- Purpose: takes the drive from a small gearmotor to the wheel that turns an exoskeleton leg.
- Datum: the tip of the motor's shaft, measured toward the motor.
- Motor shaft: 8 mm, with a flat leaving 7 mm, from 0 to 15. The gearhead's boss begins at 17.5.
- Wheel: module 1, 50 teeth, 20°, at 37.5 mm centres, with teeth from 0.5 to 10.5.
- Housing: a 36 mm chamber up to 16, then a 22.1 mm bore. A 10 mm hole in its side, at 13, lets a key in.
- Torque: 3 N m rated, up to 4.7 N m for moments, in both directions.
- The pinion must come off the motor's shaft again for service.
- Four a year.

A 37.5 mm centre distance with a 50-tooth wheel leaves 25 teeth for the pinion. At 4.7 N m the tooth force is 4.7 / 0.0125 = 376 N, modest for C45, so the teeth are hobbed and left unhardened.

The toothed part is 9 mm wide. Above it is a hub of 20 mm, for two reasons: it has to enter the 22.1 mm bore, and it lies below the 22.5 mm root diameter, so the hob runs out freely over it. The whole pinion is 16.5 mm long and ends 0.5 mm short of the gearhead's boss.

An M5 thread through the hub takes a set screw onto the shaft's flat. It lies at 12.25 from the shaft's tip, only 0.75 mm off the middle of the 10 mm hole in the housing, so the key still reaches it and the pinion can be loosened in place. Right in line with that hole, at 13, the screw's thread would reach to 15.5, 0.5 mm past the end of the flat, and an ordinary flat-point screw would catch on the round shaft, which stands 1 mm above the flat, before it bears. At 12.25 the thread runs from 9.75 to 14.75, between the teeth, which end at 9.5, and the end of the flat at 15, so an ordinary flat-point screw bears on the flat. The bore is a plain 8 mm with a lead-in.

The part in CadQuery (millimetres):

```python
"""Spur pinion. z = 0 is its toothed end, 0.5 from the tip of the motor's shaft; z runs toward the motor."""

from math import acos, cos, degrees, radians, sin, tan
import cadquery as cq

LEAD_IN = 0.5
SPUR_MODULE, SPUR_TEETH, SPUR_BACKLASH = 1, 25, 0.08
SPUR_PINION_T, SPUR_HUB_D, SPUR_HUB_L, SPUR_SCREW_Z = 9, 20, 7.5, 11.75
SMALL_SHAFT = 8


def polar(r, angle):
    """The point at that angle from +y, toward +x."""
    return r * sin(radians(angle)), r * cos(radians(angle))


def involute(pitch_r, r, thickness):
    """Half the angle that a 20 degree tooth of that thickness covers at radius r."""
    inv = lambda a: tan(a) - a
    return thickness / 2 / pitch_r + inv(radians(20)) - inv(acos(min(1, pitch_r * cos(radians(20)) / r)))


def spur_outline(teeth, module, backlash):
    """The closed outline of the toothed rim, with its first tooth on +y."""
    pitch_r = module * teeth / 2
    root, tip, thickness = pitch_r - 1.25 * module, pitch_r + module, radians(90) * module - backlash
    start = max(root, pitch_r * cos(radians(20)))
    middle = (start + tip) / 2
    start_a, middle_a, tip_a = [degrees(involute(pitch_r, r, thickness)) for r in (start, middle, tip)]
    step = 360 / teeth

    outline = cq.Workplane("XY").moveTo(*polar(root, -start_a))
    for i in range(teeth):
        a = i * step
        outline = (
            outline.lineTo(*polar(start, a - start_a))
            .threePointArc(polar(middle, a - middle_a), polar(tip, a - tip_a))
            .lineTo(*polar(tip, a + tip_a))
            .threePointArc(polar(middle, a + middle_a), polar(start, a + start_a))
            .lineTo(*polar(root, a + start_a))
            .threePointArc(polar(root, a + step / 2), polar(root, a + step - start_a))
        )
    return outline.close()


hub = (
    cq.Workplane("XY")
    .circle(SPUR_HUB_D / 2)
    .extrude(SPUR_PINION_T + SPUR_HUB_L)
    .faces(">Z")
    .edges()
    .chamfer(LEAD_IN)
)

# midway between the teeth and the end of the shaft's flat, 0.25 clear of each
screw_hole = (
    cq.Workplane("XZ", origin=(0, SPUR_HUB_D / 2, SPUR_SCREW_Z))
    .circle(5 / 2)
    .extrude(SPUR_HUB_D / 2 - 2)
)

pinion = (
    spur_outline(SPUR_TEETH, SPUR_MODULE, SPUR_BACKLASH)
    .extrude(SPUR_PINION_T)
    .union(hub)
    .faces(">Z")
    .workplane(origin=(0, 0, 0))
    .cskHole(SMALL_SHAFT, SMALL_SHAFT + 2 * LEAD_IN, 90)
    .cut(screw_hole)
)

result = pinion
```
